The column of a bench screwdriving machine is an upright plate, 250 mm wide, 480 high and 10 thick. One stiffener stands behind each side edge, flush with it. Heights are from the base, depths from the plate's back.

- The plate has M5 clearance holes 5 mm in from its side edge, at heights 30, 180 and 330.
- The base has M5 clearance holes at depths 20 and 65, and runs 125 mm back.
- Load on each stiffener: 66 N upward, 102 mm ahead of the plate's back.
- The left one carries an air valve on its inner face: M3 screws at depth 21, height 91, and depth 49, height 109.
- The right one carries a regulator on its outer face: M4 screws at depth 75, heights 135 and 155.
- A taped-on power unit covers depths 26 to 86, heights 167 to 303, on each outer face.
- A 226 mm wide box stands centred between the two.
- Indoor use; 300 a year.

The stiffener has to stop the plate from bending backward, so depth matters most. I make it 85 mm deep, 350 high and 10 thick, which leaves 2 mm beside the box. Its second moment is 10 x 85³ / 12 = 512,000 mm⁴, and the load bends it with 66 x 144.5 = 9.5 N m, under 1 MPa.

If the front base screw alone held it from tipping about its rear edge, it would carry 66 x 187 / 65 = 190 N, little for an M5. The edge threads are 13 mm deep.

Valve and regulator holes are all tapped in the same face. That face looks inward on the left and outward on the right, so one piece serves both sides with no mirrored version. These threads are blind, 6.2 mm deep, and leave the other face whole.

It is milled from 10 mm 6061-T6 plate: one profile with a cut upper rear corner, then holes from the front, the bottom and one side.

The model, in CadQuery:

```python
"""Side wall."""

import cadquery as cq

PITCH = {3: 0.5, 4: 0.7, 5: 0.8, 6: 1, 8: 1.25}
plate = 10
foot_h = 20
base_top = foot_h + plate
wall_d, wall_h, wall_cut_y, wall_cut_z = 85, 350, 35, 45
wall_screw_z = [60 + 150 * i for i in range(3)]
wall_foot_y = [30, 75]
valve_y = 45
valve_z = 130
valve_holes = [(-14, 9), (14, -9)]
valve_spots = [(valve_y - x, valve_z + z) for x, z in valve_holes]
regulator_spots = [(85, 165), (85, 185)]
wall_tap = 6.2

# Workplanes on the drilled faces, normals pointing out of the wall
DOWN = cq.Workplane("YX")
FRONT = cq.Workplane("XZ")
RIGHT = cq.Workplane("YZ", origin=(plate / 2, 0, 0))


def drill(body, face, points, diameter, depth):
    """Plain holes into a face, at points in its workplane."""
    return body.cut(face.pushPoints(points).circle(diameter / 2).extrude(-depth))


def tap(body, face, points, size, depth):
    """Blind threads, drilled three pitches deeper."""
    body = drill(body, face, points, size, depth)
    return drill(body, face, points, size - PITCH[size], depth + 3 * PITCH[size])


part = (
    cq.Workplane("YZ")
    .polyline([(0, 0), (wall_d, 0), (wall_d, wall_h - wall_cut_z), (wall_d - wall_cut_y, wall_h), (0, wall_h)])
    .close()
    .extrude(plate / 2, both=True)
)
part = tap(part, FRONT, [(0, z - base_top) for z in wall_screw_z], 5, 13)
part = tap(part, DOWN, [(y - plate, 0) for y in wall_foot_y], 5, 13)
for size, spots in ((3, valve_spots), (4, regulator_spots)):
    part = tap(part, RIGHT, [(y - plate, z - base_top) for y, z in spots], size, wall_tap)

result = part
```
